A motor's hub drives a cam through this piece, which lets the two run up to 0.2 mm out of line without adding noticeable play. Datum: the front face of the hub's collar.

- Collar: 35 across, with two opposite slots 8 wide through its 3.5 thickness.
- Cam: back face at +3.8, with a slot 8 wide and 3.2 deep, at right angles to the collar's slots.
- Hub journal through the middle, 26 across.
- A plastic ball cage, 50.7 to 56.7 across at its back, runs at +3.7 and may drift back 0.45. If a shock unsnaps it, this piece must catch it.
- Torque 3.8 Nm at most, both ways; 100:1 gearing follows, and under 6 arcsec of play at its output may come from here.

An Oldham ring answers this with two pairs of lugs, one pair on each face, square to each other. Each pair slides in its own slot, so any offset is taken up in two directions.

At 3.8 Nm each lug carries about 117 N, under 20 MPa on its flank. Strength is easy, but wear would open the play. So it is 42CrMo4, turned with a rim on each face, milled down to the lugs, hardened, and ground on the flanks. The lugs are 7.98 wide. At their radius, 0.02 of play in both pairs comes to about 5 arcsec after the 100:1 gearing.

The body leaves 0.12 at each face so it can slide. The bore is 27, clear of the hub by 0.5. A thin rim, 53.5 across, stands 0.8 behind the cage, out of reach in normal running.

The model, in build123d:

```python
"""Oldham ring. The front face of the hub's collar lies at z = -10.2, and +Z points toward the cam."""

from build123d import *

EDGE = 0.3  # broken edges and small lead-ins
HUB_D = 26
HUB_END_Z = 6.5
HUB_BACK_Z = HUB_END_Z - 20.2
CAM_FACE_Z = 1
INNER_RACE_W = 6.4
CAM_SEAT_Z = CAM_FACE_Z - INNER_RACE_W
CAM_BACK_Z = CAM_SEAT_Z - 1
BALL_Z = CAM_FACE_Z - INNER_RACE_W / 2
CAGE_BACK_Z = BALL_Z - 4.3
COLLAR_D = 35
COLLAR_Z = HUB_BACK_Z + 3.5
OLDHAM_BORE = HUB_D + 1
OLDHAM_PLAY = 0.12  # at each face
LUG_PLAY = 0.02  # lugs are ground to suit their slots: 5 arcsec at the output
OLDHAM_FRONT_Z = CAM_BACK_Z - OLDHAM_PLAY
OLDHAM_BACK_Z = COLLAR_Z + OLDHAM_PLAY
SLOT_W = 8
LUG_H = 3
LUG_BORE = 30
KEEPER_D = 53.5  # rim that stops the cage if a shock unsnaps it
KEEPER_T = 1
KEEPER_Z = CAGE_BACK_Z - 0.8  # the claws catch after 0.45, so the cage runs clear of it

with BuildPart() as ring:
    with BuildSketch(Plane.XY.offset(OLDHAM_BACK_Z)):
        Circle(COLLAR_D / 2)
    extrude(amount=OLDHAM_FRONT_Z - OLDHAM_BACK_Z)
    with BuildSketch(Plane.XY.offset(KEEPER_Z)):
        Circle(KEEPER_D / 2)
    extrude(amount=-KEEPER_T)
    chamfer(ring.edges().filter_by(GeomType.CIRCLE).group_by(SortBy.RADIUS)[-1].sort_by(Axis.Z)[-1], EDGE)
    # Lugs along X slide in the cam, lugs along Y in the hub's collar
    for face_z, way, angle in ((OLDHAM_FRONT_Z, 1, 0), (OLDHAM_BACK_Z, -1, 90)):
        with BuildSketch(Plane.XY.offset(face_z)):
            Circle(COLLAR_D / 2)
            Circle(LUG_BORE / 2, mode=Mode.SUBTRACT)
            Rectangle(KEEPER_D, SLOT_W - LUG_PLAY, rotation=angle, mode=Mode.INTERSECT)
        extrude(amount=way * LUG_H)
    Hole(OLDHAM_BORE / 2)
    chamfer(ring.edges().filter_by(GeomType.CIRCLE).group_by(SortBy.RADIUS)[0], EDGE)
    straight = ring.edges().filter_by(GeomType.LINE).group_by(Axis.Z)
    chamfer(straight[0] + straight[-1], EDGE)

result = ring.part
```
